In each knee of a powered exoskeleton, two links side by side carry the push and pull of a ball nut to a crank; with two knees, that makes 400 links a year, running indoors behind covers. From the centre of the 10 mm crank pin, the nut's 9.98 mm trunnion lies 134 mm away: the pin turns in the crank and must sit fast in the link, and its soft ends can be spread, while the trunnion turns in a bush 12 mm outside and 4 mm long. Crank and housing leave 5.5 mm of side room, and at the knee's peak of 83 N m each link takes 1.9 kN in either direction.

A 4 mm link fits the 5.5 mm of side room with clearance on both faces, and matches the bush's length. That suits flat plate: 42CrMo4, laser-cut, drilled and tempered to yield near 950 MPa, with the eyes ground afterwards so that tempering can't spoil their size or distance.

The bush eye is the weakest section. It is 18 mm wide with a 12 mm hole, which leaves 24 mm²: 1,900 / 24 = 79 MPa. The waist is 10 mm wide. In compression it would buckle sideways at π² × 205,000 × 53 / 134² = 6.0 kN, three times the load.

The pin's eye is ground to 9.97 mm for a press fit. Its edges are flared by 0.4 mm, so that the pin's spread ends fill them and can't pull through.

The part in CadQuery (millimetres):

```python
"""Knee link."""

from math import acos, atan2, copysign, cos, hypot, radians, sin
import cadquery as cq

KNEE_LINK = 134
LINK_T = 4
PIN_SEAT = 9.97
LINK_FLARE = 0.4


def hull(*circles):
    """A sketch drawn anticlockwise round circles (x, y, radius); a negative radius is a hollow, 0 a corner."""
    def leaves(a, b):
        return atan2(b[1] - a[1], b[0] - a[0]) - acos((a[2] - b[2]) / hypot(b[0] - a[0], b[1] - a[1]))

    arcs = []
    for k, c in enumerate(circles):
        start, end = leaves(circles[k - 1], c), leaves(c, circles[(k + 1) % len(circles)])
        sweep_angle = (end - start) % copysign(radians(360), c[2])
        arcs.append([(c[0] + c[2] * cos(start + f * sweep_angle), c[1] + c[2] * sin(start + f * sweep_angle)) for f in (0, 0.5, 1)])

    sketch = cq.Workplane("XY").moveTo(*arcs[-1][2])
    for start, middle, end in arcs:
        sketch = sketch.lineTo(*start).threePointArc(middle, end)
    return sketch.close()


length = KNEE_LINK

bar = (
    hull((0, 0, 8.5), (25, 15, -20), (25, length - 15, -20), (0, length, 9), (-25, length - 15, -20), (-25, 15, -20))
    .extrude(LINK_T / 2, both=True)
    .faces(">Z").workplane(origin=(0, 0, 0))
    .pushPoints([(0, 0)]).hole(PIN_SEAT)
    .pushPoints([(0, length)]).hole(12)
)

# the larger hole's rims, then the pin seat's
bar = bar.edges(cq.selectors.RadiusNthSelector(1)).chamfer(0.3)
bar = bar.edges(cq.selectors.RadiusNthSelector(0)).chamfer(LINK_FLARE)

result = bar
```
